On the pivot shaft of a tilting cassette holder, a locknut clamps a clutch plate and the bearings' inner rings into one solid stack. The plate cannot lie directly on the bearing, because the casing is in the way. Your part bridges that distance.

Depths are from the casing's front face. The bearing's inner ring ends at 27 mm. In front of it the casing has a lip with a 33 mm bore, and the lip's front surface is at 25 mm. The clutch plate is 48 mm across, turns with the shaft, and must not rub on that surface. The shaft is 20 mm thick; on the stack's far side, its own shoulder of 25 mm bears on the inner ring.

The part turns with the shaft and passes on the nut's whole clamping force. It must not touch the bearing's outer ring. Make 120 a year.

A plain ring is enough, and its width is the one size that matters. From the bearing at 27 mm to the casing's surface at 25 is 2 mm; I make the ring 2.5 mm wide, so the clutch plate turns 0.5 mm clear of the casing. A wider ring would only push the clutch further forward.

Outside, it measures 25 mm, the same as the shaft's shoulder. Both ends of the stack then press on the inner ring alone, over the same width. It also runs 4 mm clear of the lip's bore.

The 20.1 mm bore slides over the shaft without a press. Turned from 303 stainless, the ring needs no plating, and both its faces can be finished square to the bore.

The model, in FreeCAD:

```python
"""Pivot spacer. Z = 0 is its face on the bearing, 27 mm deep in the casing; Z points toward the casing's front."""

import FreeCAD as App
import Part
from FreeCAD import Vector

B_PIVOT = (20, 37, 9)
SHOULDER_D = 25
SPACER_W = 2.5


def make_ring(bore, d, width):
    ring = Part.makeCylinder(d / 2, width)
    return ring.cut(Part.makeCylinder(bore / 2, width))


SPACER = (B_PIVOT[0] + 0.1, SHOULDER_D, SPACER_W)

result = make_ring(*SPACER)
Part.show(result)
```
